- Carries an encoder's glass disc and joins it to the motor's shaft. One in each of 4,000 motors a year.
- Datum: the end of the shaft's tail, z rearward.
- Tail: Ø11.98, with a step at z −17; M4 thread in its end; a 2 mm pin at z −13.5 stands out to radius 8.3 and sets the angle.
- Two bearings, bore 17, at z −10.5 to −5.5 and −1.5 to 3.5, preloaded with 20 N. Their inner rings are 19.8 mm outside.
- Disc: bore 16, 1 mm thick, seat at z 6.5. It is shifted to centre its lines, then glued.
- A sensor sits 0.4 mm behind the disc, so nothing may stand higher than the disc near its track.
- M4 screw with a Ø7 head, driven from behind.
- 3,000 rpm; no loose particles.

Disc seat, journal and bore must run true to each other, so the hub is a single turned piece with its journal ground to 17.01 mm. Stainless 303 cuts cleanly and needs no plating that could flake near the disc.

The 12 mm bore is 15.5 mm deep and stops on the tail's end. A floor 3.3 mm thick takes the M4 screw, whose head sinks into an 8 mm recess.

A slot 2.15 mm wide and 3.5 mm deep in the front edge drops over the pin. It fixes the angle roughly; the screw carries the torque.

A 19.5 mm shoulder rests on the rear bearing's inner ring and on nothing else. Behind it a 24 mm flange, 2 mm thick, gives the glass a broad glue face.

The pilot is 15.9 mm, so the disc has 0.1 mm of play for centring before the glue cures.

CAD program (build123d, mm):

```python
"""Encoder hub. Its front edge is z = 0, which is z -15.5 from the tail's end; z points rearward. Names in _AT and _END are distances behind the motor's mounting face."""

import math
from build123d import *

LEAD_IN = 0.5
CLEARANCE = {2.5: 2.9, 3: 3.4, 4: 4.5, 5: 5.5, 6: 6.6, 10: 11}
FRAME_END = 113
TAIL = 12
TAIL_END = 181
DRIVE_PIN = (2, 6)
DRIVE_PIN_AT = 167.5
HOUSING_LENGTH = 56
HOUSING_END = FRAME_END + HOUSING_LENGTH
COUPLING_THICK = 0.5
ENCODER_AT = HOUSING_END + COUPLING_THICK
ENCODER_BEARING, ENCODER_LIP, ENCODER_SPACER = (17, 26, 5), (23, 1), 4  # 6803; bore and length of the lip before them; the spacer between them
ENCODER_FLOOR = ENCODER_LIP[1] + 2 * ENCODER_BEARING[2] + ENCODER_SPACER
CODE_DISC, CODE_DISC_AT = (16, 40, 1), ENCODER_AT + ENCODER_FLOOR + 3
CODE_HUB_AT, CODE_HUB_SHOULDER, CODE_HUB_FLANGE, CODE_HUB_SINK = 165.5, 19.5, (24, 2), (8, 4.2)


def outline(corners, plane=Plane.XY):
    """A face through corners (u, v), rounded where a corner is (u, v, radius)."""
    with BuildSketch() as sketch:
        with BuildLine():
            Polyline(*[c[:2] for c in corners], close=True)
        make_face()
        for radius in {c[2] for c in corners if len(c) > 2}:
            spots = [c[:2] for c in corners if c[2:] == (radius,)]
            fillet([v for v in sketch.vertices() if any(math.dist((v.X, v.Y), s) < 1e-4 for s in spots)], radius)
    return plane * sketch.sketch


def section(corners):
    """A half section (radius, z), to be revolved about z."""
    return outline(corners, Plane.XZ)


def bush_section(inside, outside):
    return section(inside + outside[::-1])


CODE_HUB, CODE_SHOULDER, CODE_SEAT = ENCODER_BEARING[0] + 0.01, ENCODER_AT + ENCODER_FLOOR - CODE_HUB_AT, CODE_DISC_AT - CODE_HUB_AT
CODE_HUB_LENGTH = CODE_SEAT + CODE_DISC[2]
CODE_PILOT = CODE_DISC[0] - 0.1  # this play lets the disc be centred by its lines
DRIVE_SLOT = (DRIVE_PIN[0] + 0.15, DRIVE_PIN_AT - CODE_HUB_AT + DRIVE_PIN[0] * 0.75)  # width, depth


def code_hub_profile(journal=CODE_HUB):
    sink, flange = CODE_HUB_LENGTH - CODE_HUB_SINK[1], CODE_SEAT - CODE_HUB_FLANGE[1]
    return ([(TAIL / 2 + LEAD_IN, 0), (TAIL / 2, LEAD_IN), (TAIL / 2, TAIL_END - CODE_HUB_AT), (CLEARANCE[4] / 2, TAIL_END - CODE_HUB_AT), (CLEARANCE[4] / 2, sink), (CODE_HUB_SINK[0] / 2, sink), (CODE_HUB_SINK[0] / 2, CODE_HUB_LENGTH)],
            [(journal / 2 - LEAD_IN, 0), (journal / 2, LEAD_IN), (journal / 2, CODE_SHOULDER), (CODE_HUB_SHOULDER / 2, CODE_SHOULDER), (CODE_HUB_SHOULDER / 2, flange), (CODE_HUB_FLANGE[0] / 2, flange),
             (CODE_HUB_FLANGE[0] / 2, CODE_SEAT), (CODE_PILOT / 2, CODE_SEAT), (CODE_PILOT / 2, CODE_HUB_LENGTH)])


with BuildPart() as hub:
    revolve(bush_section(*code_hub_profile()))
    Box(DRIVE_SLOT[0], CODE_HUB, DRIVE_SLOT[1], align=(Align.CENTER, Align.MIN, Align.MIN), mode=Mode.SUBTRACT)

result = hub.part
```
